- Seals the lift-off cover of a dirty-water tank, so that a fan can hold the tank 10 kPa below the room.
- Datum: centre of the tank's mouth.
- The cover's flat flange measures 324 × 390 mm with 50 mm corners. A dish about 277 × 343 mm hangs down inside the part.
- The tank's rim is rotationally moulded and slightly uneven. Its flat begins at about 305 × 371 mm, where the mouth's rounded edge ends, and runs out to a recess of 330 × 396 mm.
- The cover is only laid on. Users lift it off daily, and the part must come away with it.
- Splashes of dirty water and detergent.
- One per machine, 1,500 a year.

The cover has no clamps, so the vacuum must do the closing: 10 kPa over the opening of 0.111 m² presses it down with about 1,110 N. A soft foam ring turns that into a seal.

Its outline follows the flange, 324 × 390 mm with 50 mm corners, and stays 3 mm inside the recess. The opening is 306 × 368 mm, which leaves 9 mm of foam along the long sides and 11 mm along the short ones, where the inner 1 mm hangs over the mouth's rounded edge. That is about 12,000 mm² of contact, so the foam sees about 90 kPa, and it clears the dish all round.

A thickness of 4 mm lets it follow the uneven rim. It is glued to the cover, so it lifts off with it and the rim stays free for wiping.

The ring is cut in one piece from sheet with a steel-rule die. A strip joined at its ends would put a leak path at the joint.

The model, in CadQuery:

```python
"""Cover gasket."""

import cadquery as cq

COVER, COVER_R, GASKET_W, GASKET_T = (324, 390), 50, 9, 4
GASKET_INSIDE = (COVER[0] - 2 * GASKET_W, COVER[1] - 2 * GASKET_W - 4, COVER_R - GASKET_W)

opening = cq.Workplane("XY").rect(*GASKET_INSIDE[:2]).extrude(GASKET_T).edges("|Z").fillet(GASKET_INSIDE[2])

gasket = cq.Workplane("XY").rect(*COVER).extrude(GASKET_T).edges("|Z").fillet(COVER_R).cut(opening)

result = gasket
```
